A light-show quadcopter carries its battery and its downward light in one housing under the airframe. Datum: x right, y rearward, z up from the ground, in mm.

- Airframe: its tray's underside is at z 60. Its skirt ends at z 52, 75 wide, front at y −30.4, corner radius 7. Four posts, Ø4.8, end at z 51.2 at x ±40, y −4 and 22, with 1.7 pilot holes.
- Battery, 220 g: slides in from the rear and rests at z 33.4. Its roof is at about z 59. It is 61.6 wide at y 57.8 and narrows forward 0.5° a side. Two sprung barbs, x ±34.6 to ±35.7, z 36 to 49, pull rearward at y 40.8 with 15 N together. Foam on its front, 50 × 10 at z 46.5, presses on the bay's front wall with the same 15 N.
- Light plate: 73 × 71, centred at y 8.5, top at z 23.2, M2.5 screws at x ±33.2, y −11.5 and 28.5. Its blower and fins, 30 wide, reach z 30.3 and blow from nose to tail.
- Harness plug, 12.5 × 4.2: passes from x 34 to a socket at x 28.2, both at y 6, apart from the battery.
- Rain, sun, 70 °C at the plate.
- 400 a year.

Battery and light want opposite openings, so I mould a bay that opens up and rearward over a shallow box that opens down. Both then leave the mould without slides. That sets the harness shaft's outer wall below the floor at x 37.1: at x 37.3 it would be 1 mm thick, but would stand 0.14 mm proud of the bay's wall above it and lock in the mould. At x 37.1 it is 0.8 mm thick at its lower edge. ASA stands the sun and, with little to spare, the 70 °C plate.

The bay's walls are 1.1 mm and its floor is 1 mm. Four lugs have cups 0.8 deep that fit over the airframe's posts, so the posts locate the body and tapping screws only hold it. Ribs reach to 0.2 mm from the battery's sides. Two more ribs face forward at y 40.8 as catches, and the barbs overlap them by 0.9 mm.

The box has a 48 mm wide mouth at the nose. At the tail it opens only 30 × 7.3 mm, behind the fins, so warm air is not drawn back in. Bosses at the four light screws take heat-set inserts. A walled shaft carries the harness past the battery and through the floor. Its wall beside the battery and its two ends rise to z 59.7, 0.3 mm under the tray: if they ended at z 51.7 like the ribs, the battery's top 7 mm would pass a bare harness. Above the bay's rim the airframe's skirt closes the shaft's outer side, 0.3 mm from its ends. The shaft is 4.8 mm wide at the rim and narrows to 4.46 mm at the floor, which leaves the plug 0.26 mm. If it were 0.2 mm narrower, it would leave 0.06 mm, less than a moulding varies. That width comes out of the wall beside the battery. The wall's other face is only 0.1 mm from the battery and must stay where it is, so the wall is 0.7 mm thick at its top. The shaft's lower room has a weep hole, and two 2.4 mm holes drain the bay.

The part in build123d (millimetres):

```python
"""Lower body. The battery bay, open to the rear, and the light's housing under it."""

import math
from build123d import *

DRAFT, WALL_DRAFT, COVER_DRAFT, SHUT_DRAFT, SKIN, PLAY, FIT = 0.5, 1, 1.5, 4, 1.1, 0.3, 0.2
SLOPE, WALL_SLOPE, COVER_SLOPE, SHUT_SLOPE = (math.tan(math.radians(angle)) for angle in (DRAFT, WALL_DRAFT, COVER_DRAFT, SHUT_DRAFT))
ROOT_R = 0.5  # inside corners and the roots of ribs
MOTOR_X = 102
PAD_Z = 64
CORNERS = [(-1, 1), (1, 1), (1, -1), (-1, -1)]
POD_T = 4
ARM_Z = PAD_Z - POD_T  # the underside of the airframe's tray
DRAIN_D = 2.4
TAIL = 53.4
SKIRT_Z = ARM_Z - 8
BODY_HALF, BODY_FRONT, BODY_R = 37.5, -30.4, 7
BODY_REAR = 45.7
BAY_H = 26.6
FLOOR_T = 1
BAY_Z = ARM_Z - BAY_H
HULL_Z = BAY_Z - FLOOR_T
BOX_W, BOX_FRONT, BOX_R, BOX_Z = 73, -27, 6, 23.2
BOX_L, MOUTH_W = 71, 48
BOX_Y = BOX_FRONT + BOX_L / 2
LUG_X, LUG_YS, LUG_D, LUG_FLOOR, LUG_CUP = 40, (-4, 22), 7.4, 1.3, 0.8  # its four screws, each into a post that a cup locates
LUGS = [(side * LUG_X, y) for y in LUG_YS for side in (-1, 1)]
GUIDE_Y = -18
BAY_DRAIN = (33, -21.5)
DUCT_Y, DUCT_L, DUCT_X, DUCT_W = 6, 14.5, 34, 4.4  # passes a nine-way JST GH plug, 12.5 x 4.2
INSERT_D = 3.5
INSERT_SEAT = 2.8
BOSS_D = 7
BUFFER_SET = 2.1
CASE_Y = BODY_FRONT + SKIN + BUFFER_SET
CASE_L = 85
CASE_HALF = 30.8
EAR_R = 2.5
CAP_HOLE_D = 2.4
LATCH_X = 32.5
LATCH_T = 2.1
CATCH_Y = 68
CATCH_X = LATCH_X + LATCH_T + FIT
BLOWER_W = 30
BLOWER_H = 7
FIN_H = BLOWER_H
LIGHT_SCREWS = [(x * 33.2, y * 20) for x, y in CORNERS]
SLOT_X = 28.2
SLOT_W = 6.4
SLOT_L = 16
LOW = (Align.CENTER, Align.CENTER, Align.MIN)
HIGH = (Align.CENTER, Align.CENTER, Align.MAX)


def level(z):
    return Plane.XY.offset(z)


def under(z):
    """A level plane that faces down; its y is the craft's y, and its x points left."""
    return Plane((0, 0, z), x_dir=(-1, 0, 0), z_dir=(0, 0, -1))


def both_sides(points):
    """A closed outline from its right half."""
    return [*points, *[(-x, y) for x, y in reversed(points)]]


def case_side(y):
    """Half the battery case's width where the craft's y is this."""
    return CASE_HALF - (CASE_Y + CASE_L - y) * SLOPE


def body_outline(inset=0.0, rear=BODY_REAR):
    """The lower body's plan at its rim: square, with round corners beside the nose."""
    with BuildSketch(mode=Mode.PRIVATE) as plan:
        Polygon(*both_sides([(BODY_HALF - inset, BODY_FRONT + inset), (BODY_HALF - inset, rear)]), align=None)
        fillet(plan.vertices().group_by(Axis.Y)[0], BODY_R - inset)
    return plan.sketch


def box_outline(inset=0.0):
    with BuildSketch(mode=Mode.PRIVATE) as plan:
        RectangleRounded(BOX_W - 2 * inset, BOX_L - 2 * inset, BOX_R - inset)
    return plan.sketch


def pocket(plan, depth, draft):
    """A drafted room with a round corner at its floor."""
    with BuildPart(mode=Mode.PRIVATE) as room:
        extrude(plan, depth, taper=draft)
        fillet(room.faces().sort_by(Axis((0, 0, 0), plan.face().normal_at()))[-1].edges(), ROOT_R)
    return room.part


def rib(plan, height, draft=DRAFT):
    """A drafted rib or wall with a fillet all round its root."""
    floor = Plane(plan.faces()[0])
    with BuildPart(mode=Mode.PRIVATE) as part:
        with Locations(floor):
            Cylinder(2 * MOTOR_X, SKIN, align=HIGH)
        extrude(plan, height, taper=draft)
        fillet([edge for face in part.faces() for wire in face.inner_wires() for edge in wire.edges()], ROOT_R)
        split(bisect_by=floor)
    return part.part


def insert_hole(depth):
    """Up from its mouth: the straight seat of a heat-set insert, and a tapered pin that cores the rest of its boss."""
    with BuildPart(mode=Mode.PRIVATE) as hole:
        Cylinder(INSERT_D / 2, INSERT_SEAT, align=LOW)
        with Locations((0, 0, INSERT_SEAT)):
            Cone(INSERT_D / 2, INSERT_D / 2 - (depth - INSERT_SEAT) * WALL_SLOPE, depth - INSERT_SEAT, align=LOW)
    return hole.part


def bay_mouth():
    """The lower body's raked rear end; the plane faces forward."""
    return Plane((0, BODY_REAR, SKIRT_Z), z_dir=(0, -1, SHUT_SLOPE))


bay_h, box_h, catch, shaft_rear = SKIRT_Z - BAY_Z, HULL_Z - BOX_Z, CASE_Y + CATCH_Y, DUCT_Y + DUCT_L / 2
wall_x, shaft_x, duct_out = BODY_HALF - SKIN + 0.25, SLOT_X - SLOT_W / 2, DUCT_X + DUCT_W / 2
light_screws = [(x, BOX_Y + y) for x, y in LIGHT_SCREWS]
with BuildPart() as body:
    extrude(under(SKIRT_Z) * body_outline(), SKIRT_Z - HULL_Z, taper=WALL_DRAFT)
    add(pocket(under(SKIRT_Z) * body_outline(SKIN, TAIL), bay_h, WALL_DRAFT), mode=Mode.SUBTRACT)

    # Lugs, whose cups locate it on the frame's posts
    with BuildSketch(under(SKIRT_Z)):
        with Locations(*LUGS):
            Circle(LUG_D / 2)
        Rectangle(2 * wall_x, 2 * TAIL, mode=Mode.SUBTRACT)
    extrude(amount=LUG_CUP + LUG_FLOOR)
    with Locations(*[(x, y, SKIRT_Z) for x, y in LUGS]):
        Cone(EAR_R + 0.1, EAR_R + 0.3, LUG_CUP, align=HIGH, mode=Mode.SUBTRACT)
        Cylinder(CAP_HOLE_D / 2, LUG_CUP + LUG_FLOOR, align=HIGH, mode=Mode.SUBTRACT)

    # The latches' catches, and ribs that guide the battery
    with BuildSketch(level(BAY_Z), mode=Mode.PRIVATE) as ribs:
        Polygon((CATCH_X, catch), (wall_x, catch), (wall_x, BOX_FRONT + BOX_L), (CATCH_X + 0.9, BOX_FRONT + BOX_L), (CATCH_X, catch + 1.6), align=None)
        with Locations((wall_x, GUIDE_Y)):
            Rectangle(wall_x - case_side(GUIDE_Y) - FIT, SKIN + 2 * bay_h * SLOPE, align=(Align.MAX, Align.CENTER))
        mirror(about=Plane.YZ)
        with Locations((-wall_x, shaft_rear)):
            Rectangle(wall_x - case_side(shaft_rear) - FIT, SKIN + 2 * bay_h * SLOPE, align=(Align.MIN, Align.CENTER))
    add(rib(ribs.sketch, bay_h - PLAY))

    # The shaft that walls the light's harness off from the battery. It rises nearly to the tray, and above the rim it stays clear of the airframe's skirt
    with BuildSketch(level(BAY_Z), mode=Mode.PRIVATE) as shaft:
        with Locations((wall_x, DUCT_Y)):
            Rectangle(wall_x - case_side(shaft_rear) - FIT / 2, DUCT_L + 2 * (SKIN + PLAY), align=(Align.MAX, Align.CENTER))
    add(rib(shaft.sketch, BAY_H - PLAY))
    with BuildSketch(under(ARM_Z)):
        with Locations((FIT - duct_out, DUCT_Y)):
            Rectangle(2 * SKIN, 2 * DUCT_L, align=(Align.MAX, Align.CENTER))
    extrude(amount=ARM_Z - SKIRT_Z, taper=DRAFT, mode=Mode.SUBTRACT)
    split(bisect_by=bay_mouth())

    # The light's housing: the blower draws air in at its nose. Its tail is open only behind the fins, so that no warm air comes back in
    extrude(under(HULL_Z) * Pos(0, BOX_Y) * box_outline(-box_h * WALL_SLOPE), box_h, taper=WALL_DRAFT)
    add(pocket(level(BOX_Z) * Pos(0, BOX_Y) * box_outline(FLOOR_T), box_h, DRAFT), mode=Mode.SUBTRACT)
    for y, width, height in ((BOX_FRONT, MOUTH_W, box_h), (BOX_FRONT + BOX_L, BLOWER_W, FIN_H + PLAY)):
        with BuildSketch(level(BOX_Z)):
            with Locations((0, y)):
                Rectangle(width, 4)
        extrude(amount=height, taper=DRAFT, mode=Mode.SUBTRACT)
    with Locations(*[(x, y, BOX_Z) for x, y in light_screws]):
        Cone(BOSS_D / 2 - 0.4, BOSS_D / 2 - 0.4 + box_h * WALL_SLOPE, box_h, align=LOW)
        add(insert_hole(box_h - 0.4), mode=Mode.SUBTRACT)

    # The shaft runs on through the floor to a room over the light's socket, which has a weep hole
    with BuildSketch(under(HULL_Z), mode=Mode.PRIVATE) as walls:
        with Locations((-shaft_x + SKIN, DUCT_Y)):
            Rectangle(duct_out - shaft_x + 2 * SKIN - FIT, SLOT_L + 2 * SKIN, align=(Align.MAX, Align.CENTER))  # no further out than the bay's wall above, so that it leaves the mould
    add(rib(walls.sketch, box_h).split(Plane.YZ.offset(wall_x), keep=Keep.BOTTOM))
    extrude(walls.sketch, box_h, taper=DRAFT)
    with BuildSketch(level(BOX_Z), mode=Mode.PRIVATE) as room:
        with Locations((shaft_x, DUCT_Y)):
            RectangleRounded(duct_out - shaft_x, SLOT_L, 2 * ROOT_R, align=(Align.MIN, Align.CENTER))
    add(pocket(room.sketch, box_h, DRAFT), mode=Mode.SUBTRACT)
    with BuildSketch(under(ARM_Z)):
        with Locations((FIT / 2 - DUCT_X, DUCT_Y)):
            RectangleRounded(DUCT_W + 2 * FIT + 2 * (ARM_Z - SKIRT_Z) * SLOPE, DUCT_L + FIT, 1.5 * ROOT_R)  # still passes the plug at the floor, where it is narrowest
    extrude(amount=ARM_Z - BOX_Z, taper=DRAFT, mode=Mode.SUBTRACT)
    with Locations((duct_out, DUCT_Y, BOX_Z)):
        Box(2 * DRAIN_D, DRAIN_D, DRAIN_D / 2, align=LOW, mode=Mode.SUBTRACT)
    with Locations(*[(side * BAY_DRAIN[0], BAY_DRAIN[1], HULL_Z) for side in (-1, 1)]):
        Cylinder(DRAIN_D / 2, FLOOR_T, align=LOW, mode=Mode.SUBTRACT)

result = body.part
```
